- Four of these hold the guide blocks of a vertical slide off a welded 19 mm carriage plate.
- Datum: the rail's centreline and the plate's face.
- Guide block: 48 mm wide, with a steel body 58 mm long and four M6 threads on 35 x 35 mm. Its mounting face must lie 25 mm off the plate.
- Outward, a stiffening rib stands 27 mm from the centreline. Inward, a moving bracket passes at 32 mm, and beside the upper two blocks the ball screw's lower support stands at 26 mm.
- All four blocks must end up in one plane and on two parallel lines.
- Worst load per block: 1.2 kN sideways and 0.8 kN off the plate, from a cut far below.
- Screws can only be reached from behind the plate.
- 80 a year.

The alignment can't survive welding, so it is made afterwards. Each riser is sawn from S235 flat bar and welded to plate and rib. After stress relief, the seats and shoulders of all four are milled in one set-up, which puts them in one plane and on parallel lines.

The body is 50 x 70 x 25 mm. The 70 mm length carries the block's whole 58 mm steel body. The outer edge meets the rib at 27 mm, so the two can be welded together; the inner edge stops at 23 mm, 9 mm clear of the bracket and 3 mm clear of the screw's support. Those 3 mm leave no room for a weld bead, so the upper two risers get none along their inner edge.

On the outer edge a shoulder, 3 wide and 5 high, takes the side load: 1,200 x 2.5 / (58 x 3² / 6) = 34 MPa at its root. Four 6.6 mm holes run right through, so M6 screws from behind the plate reach the block.

The part in OpenSCAD (millimetres):

```openscad
// Riser. A Z block bears against the shoulder; all four are cut in one set-up on the welded carriage.

$fn = 96;
eps = 0.01;

CLEARANCE = 6.6;  // M6
BLOCK_W = 48;
BLOCK_HOLES = 35;
RISER = [50, 70, 25];
RISER_SHOULDER = [3, 5];

edge = BLOCK_W / 2 + RISER_SHOULDER[0];

// The corners of a rectangle.
module grid(wide, long) {
    for (i = [-1, 1], j = [-1, 1])
        translate([i * wide / 2, j * long / 2, 0])
            children();
}

difference() {
    union() {
        translate([edge - RISER[0], -RISER[1] / 2, 0])
            cube(RISER);
        translate([BLOCK_W / 2, -RISER[1] / 2, 0])
            cube([RISER_SHOULDER[0], RISER[1], RISER[2] + RISER_SHOULDER[1]]);
    }
    grid(BLOCK_HOLES, BLOCK_HOLES)
        translate([0, 0, -eps])
            cylinder(d = CLEARANCE, h = RISER[2] + 2 * eps);
}
```
